Holds two batteries down in a mobile robot that may be jolted or tipped over. One a year.

Datum: the tray's upper face, at the middle between the batteries, in mm.

- The batteries stand end to end, reach to x ±151 and are 96.3 high on their pads. Together they weigh 7.2 kg, so 70 N upward when overturned.
- Foam is wanted between this part and the batteries: 4 thick when pressed on top, 2 at the ends.
- The terminals stand at x ±16, their inner edges 26.5 either side of the centre line.
- M6 bolts come up at x ±170. Posts limit the length at ±188.
- It also carries a 40 g fuse holder with M4 threads at x 100 and 136.
- It must come off with hand tools when the batteries are changed.

A bridge over both batteries needs just two bolts. It is a strip of 5052 aluminium, 25 x 3 mm, laser cut and bent four times into a hat with a foot at each end. At 25 mm it passes between the terminals with 14 mm to spare on each side.

Inside, it is 306 mm wide and 100.3 mm high, which leaves the room for the foam at the ends and on top. The feet run out to x ±182 and have 6.6 mm holes.

A strip of 1.5 mm would be no beam over 306 mm: 70 x 306 / 8 = 2,680 N mm would put 286 MPa on it, and 5052-H32 may yield at 160. It would work as a band: when 70 N lift the batteries, it would bow and pull its legs against their ends. With 5 mm of bow the pull would be 70 x 306 / 40 = 535 N, or 17 MPa beside the fuse holder's 4.5 mm holes. But the foam at the ends would give way before that. With 1 mm of give at each end the bow would be √(3 x 306 x 2 / 8) = 15 mm, and the batteries would rise as far in the middle.

The strip is therefore 3 mm thick. Even as a beam with free corners it bows only 5 x 70 x 306³ / (384 x 70,000 x 56.3) = 6.6 mm, at 2,680 / 37.5 = 71 MPa. The price is that the batteries can still rise those few millimetres.

Two things are asked of the neighbours' designers. The M6 bolts have to be 16 mm long instead of 12: floor, tray and strap are 5.2 mm thick together, and a 12 mm bolt would leave 6.8 mm for a lock nut 8 mm high. The flame sensor's 3 mm lead passes the left leg at x 158, only 0.5 mm clear of it, and lies above the foot, which would catch it when the strap is lifted off. It should be led round outside the foot, at x 185.

CAD program (CadQuery, mm):

```python
"""Battery strap."""

import cadquery as cq

SIDES = (-1, 1)  # right, left
CLEAR = {3: 3.4, 4: 4.5, 6: 6.6, 8: 9, 10: 11, 14: 15.5, 16: 17}  # clearance holes by thread
STRAP_T = 3  # as a beam it bows 6.6 mm under the overturned batteries
BEND_R = 1.5
BATTERY = (151, 98, 95)
TRAY_HALF = 182
STRAP_WIDTH = 25
STRAP_BOLT = 170
STRAP_PAD = (290, 6)
BATTERY_PAD = (90, 15, 2)
BATTERY_PLAY = (2, 1.2)
STRAP_HEIGHT = BATTERY[2] + (STRAP_PAD[1] + BATTERY_PAD[2]) * 2 / 3
UNIT_SCREWS = 36
FUSE_X = 118
FUSE_SCREWS = [(FUSE_X + s * UNIT_SCREWS / 2, 0) for s in SIDES]


def edges_at(points):
    """Selects the bend edges that cross the section at the given points."""
    (x, z), *rest = points
    selector = cq.selectors.NearestToPointSelector((x, 0, z))
    for x, z in rest:
        selector = selector + cq.selectors.NearestToPointSelector((x, 0, z))
    return selector


leg, top = BATTERY[0] + BATTERY_PLAY[0], STRAP_HEIGHT
outer_leg, outer_top = leg + STRAP_T, top + STRAP_T
radius = max(BEND_R, STRAP_T)
outside = [(s * x, z) for s in SIDES for x, z in ((leg, 0), (outer_leg, outer_top))]
inside = [(s * x, z) for s in SIDES for x, z in ((outer_leg, STRAP_T), (leg, top))]

strap = (
    cq.Workplane("XZ")
    .polyline([
        (-TRAY_HALF, 0), (-leg, 0), (-leg, top), (leg, top), (leg, 0), (TRAY_HALF, 0),
        (TRAY_HALF, STRAP_T), (outer_leg, STRAP_T), (outer_leg, outer_top),
        (-outer_leg, outer_top), (-outer_leg, STRAP_T), (-TRAY_HALF, STRAP_T),
    ])
    .close()
    .extrude(STRAP_WIDTH / 2, both=True)
    .edges("|Y").edges(edges_at(outside)).fillet(radius + STRAP_T)
    .edges("|Y").edges(edges_at(inside)).fillet(radius)
)
strap = (
    strap.copyWorkplane(cq.Workplane("XY", origin=(0, 0, outer_top)))
    .rarray(2 * STRAP_BOLT, 1, 2, 1)
    .hole(CLEAR[6])
    .pushPoints(FUSE_SCREWS)
    .hole(CLEAR[4])
)

result = strap
```
